- Backbone of a motor-driven pedal trainer. It joins two cross feet and carries the upright that holds the gear drive.
- Datum: middle of its underside; x to the rear, y to the right, z up.
- Cross feet: 25 wide, welded under it at x = ±183, tops at z = 0.
- Upright: 50 (x) by 20 (y), welded against its right side at y = 20, centred on x = -31, foot at z = 0.
- Electronics tray: lies on it at z = 15, with M3 screws at x = -80 and 88, y = 0.
- Right cover: M3 screws into the face at y = 20, at x = -97 and 43, z = 7.5.
- Load: 500 N on a pedal at y = ±147, anywhere from x = -119 to 57, passed on by the upright. With the trainer tilted by 36.5 degrees, the rear foot carries up to 416 N.
- Indoors; 2,000 a year.

The pedal stands far to the side, so twist decides the section. The moment is 500 x 0.147 = 74 N m, and 58% of it, 43 N m, goes to the nearer foot. In a closed rectangular tube of 40 x 15 x 2.5 this gives 18 MPa of shear; a channel of the same wall would see about 300.

Bending is worst when the trainer is tilted. The rear foot then carries 416 N, 0.214 m behind the upright, which makes 89 N m, or 84 MPa. S235 is enough and welds well.

The tube is sawn 391 long, so that it covers both feet fully. A wall of 2.5 gives the M3 screws five threads, where 1.5 would give three, so no nuts are needed inside. The four holes are drilled and tapped in a jig, each through one wall only: two in the top and two in the right side.

The part in build123d (millimetres):

```python
"""Keel. Drawn about the tube's middle: z = 0 here lies 7.5 above the brief's datum."""

import math
from build123d import *

UNIT_U, BAR_SPAN = -218, 366
TUBE_WALL, TUBE_R = 1.5, 2
BAR_W = 25
KEEL_W, KEEL_H, KEEL_WALL = 40, 15, 2.5
KEEL_SCREWS = (-315, -175)
FRAME_THREAD = 3
TRAY_SCREWS = (-298, -130)


def outline(points, plane=Plane.XY):
    """A flat face through corners (x, y) or (x, y, radius)."""
    face = Face(Wire.make_polygon([p[:2] for p in points]))
    for p in points:
        if len(p) > 2 and p[2]:
            face = face.fillet_2d(p[2], [min(face.vertices(), key=lambda v: math.dist((v.X, v.Y), p[:2]))])
    return plane.location * face


def rounded_box(length, width, radius=0, z=0):
    return outline([(a * length / 2, b * width / 2, radius) for a, b in ((1, 1), (-1, 1), (-1, -1), (1, -1))], Plane.XY.offset(z))


def tube(width, height, wall, plane):
    """The section of a rectangular steel tube."""
    return plane.location * Face(rounded_box(width, height, TUBE_R + wall - TUBE_WALL).outer_wire(), [rounded_box(width - 2 * wall, height - 2 * wall, TUBE_R - TUBE_WALL).outer_wire()])


with BuildPart() as keel:
    extrude(tube(KEEL_W, KEEL_H, KEEL_WALL, Plane.YZ), (BAR_SPAN + BAR_W) / 2, both=True)
    with Locations(*[(u - UNIT_U, 0, KEEL_H / 2) for u in TRAY_SCREWS]):
        Hole(FRAME_THREAD / 2, KEEL_H / 2)
    with Locations(*[Location((u - UNIT_U, KEEL_W / 2, 0), (-90, 0, 0)) for u in KEEL_SCREWS]):
        Hole(FRAME_THREAD / 2, KEEL_H / 2)

result = keel.part
```
